- Holds a glass syringe barrel in an open saddle, and swings aside by hand when the syringe is changed.
- Datum: the barrel's axis, y across it. The barrel is 6.5 in diameter and comes out forwards.
- The saddle's face lies 3.2 in front of the axis, so the barrel stands 0.05 proud of it.
- Pivot: an M3 thumb screw with an 8 mm head, at y -8.
- At the upper saddle the barrel's flange begins 6.5 above the pivot's height.
- Load: up to 10 N pulling the barrel forwards, if someone catches the syringe.
- Solvent vapour and drips.
- Two hold each syringe: 1,000 a year.

The latch is a flat strip with round ends, laser-cut from 1.5 mm stainless steel and tumbled so that it doesn't scratch glass or fingers.

It is 18 mm long and 8 mm wide, with a 3.4 mm hole at one end. Closed, it reaches 6 mm past the barrel's axis and covers the whole 6.5 mm diameter. Because the barrel stands slightly proud, tightening the screw pinches it gently.

The width is set by the swing. Turned aside, the hub end and the screw's head both reach 4 mm from the pivot, which leaves 0.75 mm to the barrel's way out. The screw can stay in. The same 4 mm half-width also stays under the flange.

At 10 N on an 8 mm lever, the section beside the hole sees 80 / (4.6 x 1.5² / 6) = 46 MPa, well within the steel's limit.

CAD program (build123d, mm):

```python
"""Syringe latch. Swung aside, its hub and screw stand clear of the barrel's way out.

Origin on the pivot's axis, in the face that bears on the barrel; x runs along the strip (the brief's y when closed), z forwards.
"""

from build123d import *

SHEET = 1.5
CLEAR = {2.5: 2.9, 3: 3.4, 4: 4.5, 5: 5.5}  # clearance holes
SYRINGE_LATCH = (18, 8)
Z = Vector(0, 0, 1)
STANDING = (Align.CENTER, Align.CENTER, Align.MIN)
CUT = Mode.SUBTRACT


def facing(points, way):
    """A place at each point, its z along way."""
    return [Location(Plane(p, z_dir=way)) for p in points]


def pins(points, way, d, length, mode=Mode.ADD):
    with Locations(*facing(points, way)):
        Cylinder(d / 2, length, align=STANDING, mode=mode)


def holes(points, way, d, depth):
    pins(points, way, d, depth, CUT)


def along_z(section, span, mode=Mode.ADD):
    extrude(Plane.XY.offset(span[0]) * section, span[1] - span[0], dir=Z, mode=mode)


def slots(points, length, width, angle=0):
    with BuildSketch(mode=Mode.PRIVATE) as sketch:
        with Locations(*points):
            SlotOverall(length, width, rotation=angle)
    return sketch.sketch


length, width = SYRINGE_LATCH
with BuildPart() as part:
    along_z(slots([((length - width) / 2, 0)], length, width), (0, SHEET))
    holes([(0, 0, 0)], Z, CLEAR[3], SHEET)

result = part.part
```
